Job: anchor the bolt that sets the track tension on a tracked robot. 120 a year.

The anchor stands on a flat steel plate on the hull's side. Take that plate's outer face as datum. The M16 bolt runs fore and aft, parallel to the plate, with its axis 25 mm out. Its hexagon head is at the rear, and its seat lies 8 mm ahead of the plate's rear end. The plate is a tail there, 50 mm high and 76 mm long, with the bolt at mid-height. Ahead of the tail a spanner works on the bolt's nuts, so stay within the tail.

The bolt pushes the anchor backward with 1.3 kN all the time, and with up to 3.9 kN when the robot reverses at full torque. Mud and water reach everything.

The load is a push 25 mm above the plate, so the foot decides. A block 20 mm long and 38 mm high, welded down, sees 3,900 N × 25 mm = 97.5 N m. Its foot has a section modulus of 38 × 20²/6 = 2,530 mm³, which makes 38 MPa. Mild steel S235 is ample and welds well to the plate.

It is laser-cut from 20 mm plate and tapped M16 right through, which gives ten turns of thread. The push tends to lift the bolt's head off its seat, so those threads carry it.

The height of 38 mm leaves 6 mm of the tail above and below for the weld. The block rises 41.5 mm from the plate and keeps 8.5 mm of steel outside the thread. Its two outer corners are rounded 4 mm.

The part in CadQuery (millimetres):

```python
"""Tension block."""

import cadquery as cq

PAD_T = 5
LUG_W = 38
TENSION_X = 30
TENSION_D = 33
BLOCK_T = 20

top = TENSION_X - PAD_T + TENSION_D / 2

block = (
    cq.Workplane("XZ")
    .center(top / 2, 0)
    .rect(top, LUG_W)
    .extrude(BLOCK_T / 2, both=True)
    .edges("|Y and >X")
    .fillet(4)
    .faces("<Y")
    .workplane(origin=(TENSION_X - PAD_T, 0, 0))
    .hole(16)
)

result = block
```
